A servo motor is timed by turning its tachometer stator and Hall sensor board together about the shaft, then locking them. This piece carries both. Distances run back from the shelf it sits on; 90° is the top.
- Shelf 90 mm across, with a recess of 66 mm, 3 deep, to centre in.
- Three round clamps, 10 mm across, with a step of 3.0 mm and toes 2.5 mm thick, screws on an 80 mm circle at 90, 210, 330°. Their toes reach in to 35 mm radius; each M3 screw pulls 1,000 N.
- Stator stack 62 mm across, from 9 to 21, glued in. Its windings are 57 mm across and stand out 7 mm at both ends. A 2 mm pin at 270° must fix its angle.
- Board at 37, on 7 mm spacers; M3 x 16 screws on a 68 mm circle at 90, 210, 330°.
- 3,000 a year.

Turning for timing calls for a round piece with a true spigot, so I turn it from 6061-T6 tube. A 65.9 mm spigot, 2.5 mm long, centres it in the shelf while it rotates.

The body is 74 mm across. A groove 5 mm wide leaves a rim at the front for the clamps' toes. The rim is 3.15 mm thick, 0.15 more than the clamps' step, so each clamp tips and its toe presses with about 590 N. Three toes hold 3 x 590 x 0.15 x 0.035 = 9 Nm, far above anything the tachometer exerts.

The stack enters a 62.1 mm bore from the rear and stops on a shoulder at 9 mm; the 59 mm bore in front clears the winding by 1 mm. A reamed radial hole at 270° takes the pin that fixes the stack's angle.

The body ends at 30 mm, so the spacers bring the board to 37. Its M3 threads are 9 mm deep.

The model, in FreeCAD:

```python
"""Tacho carrier.

The shelf's face is z = 0, with the rear toward -Z and the top toward +Y.
HOUSING_X, CARRIER_X and TACHO_X are places along the motor's axis, counted from its mounting face.
"""

import math
import FreeCAD as App
import Part
from FreeCAD import Vector

TAP_DRILL = {2.5: 2.05, 3: 2.5, 4: 3.3, 5: 4.2, 6: 5.0, 8: 6.8, 16: 14.5}
DRILL_POINT = 140
SPIGOT_PLAY = 0.1
LEAD = 0.5  # lead-in chamfer
FLANGE_T = 18
HOUSING_L = 228
HOUSING_X = -FLANGE_T - HOUSING_L
GLUE = 0.05
SHELF_Z = -24
CARRIER_X = HOUSING_X + SHELF_Z
CARRIER_D, CARRIER_L, CARRIER_SPIGOT_D, CARRIER_SPIGOT_L, CARRIER_BORE = 74, 30, 66, 2.5, 59
CLAMP_STEP = 3
CLAMP_NIP = 0.15  # the rim, held to 0.05, is thicker than the clamps' step: each toe presses with 590 N of its screw's 1000
CARRIER_RIM_T, CARRIER_GROOVE_W, CARRIER_GROOVE_D = CLAMP_STEP + CLAMP_NIP, 5, 68
TACHO_D = 62
TACHO_L = 12
TACHO_X = -291
DOWEL_ANGLE = 270
DOWEL_D = 2
BOARD_SCREW_CIRCLE = 68
BOARD_SCREW_ANGLES = (90, 210, 330)
BOARD_TAP = (3, 9, 11)


def polar(radius, angle):
    return radius * math.cos(math.radians(angle)), radius * math.sin(math.radians(angle))


def on_circle(diameter, angles, z=0):
    return [Vector(*polar(diameter / 2, angle), z) for angle in angles]


def half_section(points):
    """Corners (radius, z) of a round piece, to revolve about Z."""
    corners = [Vector(r, 0, z) for r, z in points]
    return Part.Face(Part.makePolygon(corners + corners[:1]))


def ring_section(bore, outside, z0, z1):
    a, b = bore / 2, outside / 2
    return half_section([(a, z0), (b, z0), (b, z1), (a, z1)])


def point_length(diameter):
    return diameter / 2 / math.tan(math.radians(DRILL_POINT / 2))


def drilled(diameter, depth):
    """What a drill takes away below z = 0."""
    down = Vector(0, 0, -1)
    hole = Part.makeCylinder(diameter / 2, depth, Vector(0, 0, 0), down)
    point = Part.makeCone(diameter / 2, 0, point_length(diameter), Vector(0, 0, -depth), down)
    return hole.fuse(point)


def tapped(thread, depth, drill_depth):
    """A blind tapped hole below z = 0, with the thread at its major diameter."""
    major = Part.makeCylinder(thread / 2, depth, Vector(0, 0, -depth))
    return drilled(TAP_DRILL[thread], drill_depth).fuse(major).removeSplitter()


CARRIER_SEAT_Z = TACHO_X + TACHO_L - CARRIER_X
CARRIER_OUTSIDE = [((CARRIER_SPIGOT_D - SPIGOT_PLAY) / 2 - LEAD, CARRIER_SPIGOT_L), ((CARRIER_SPIGOT_D - SPIGOT_PLAY) / 2, CARRIER_SPIGOT_L - LEAD), ((CARRIER_SPIGOT_D - SPIGOT_PLAY) / 2, 0),
                   (CARRIER_D / 2 - 0.3, 0), (CARRIER_D / 2, -0.3), (CARRIER_D / 2, 0.3 - CARRIER_L), (CARRIER_D / 2 - 0.3, -CARRIER_L)]
CARRIER_INSIDE = [(TACHO_D / 2 + GLUE + 0.4, -CARRIER_L), (TACHO_D / 2 + GLUE, 0.4 - CARRIER_L), (TACHO_D / 2 + GLUE, CARRIER_SEAT_Z), (CARRIER_BORE / 2, CARRIER_SEAT_Z), (CARRIER_BORE / 2, CARRIER_SPIGOT_L)]
DOWEL_Z = CARRIER_SEAT_Z - TACHO_L / 2

origin, axis = Vector(0, 0, 0), Vector(0, 0, 1)
carrier = half_section(CARRIER_OUTSIDE + CARRIER_INSIDE).revolve(origin, axis, 360)
groove = ring_section(CARRIER_GROOVE_D, CARRIER_D + 1, -CARRIER_RIM_T - CARRIER_GROOVE_W, -CARRIER_RIM_T)
carrier = carrier.cut(groove.revolve(origin, axis, 360))
for p in on_circle(BOARD_SCREW_CIRCLE, BOARD_SCREW_ANGLES, -CARRIER_L):
    hole = tapped(*BOARD_TAP)
    hole.Placement = App.Placement(p, App.Rotation(Vector(1, 0, 0), 180))
    carrier = carrier.cut(hole)
carrier = carrier.cut(Part.makeCylinder(DOWEL_D / 2, CARRIER_D, Vector(0, 0, DOWEL_Z), Vector(*polar(1, DOWEL_ANGLE), 0)))

result = carrier
Part.show(result)
```
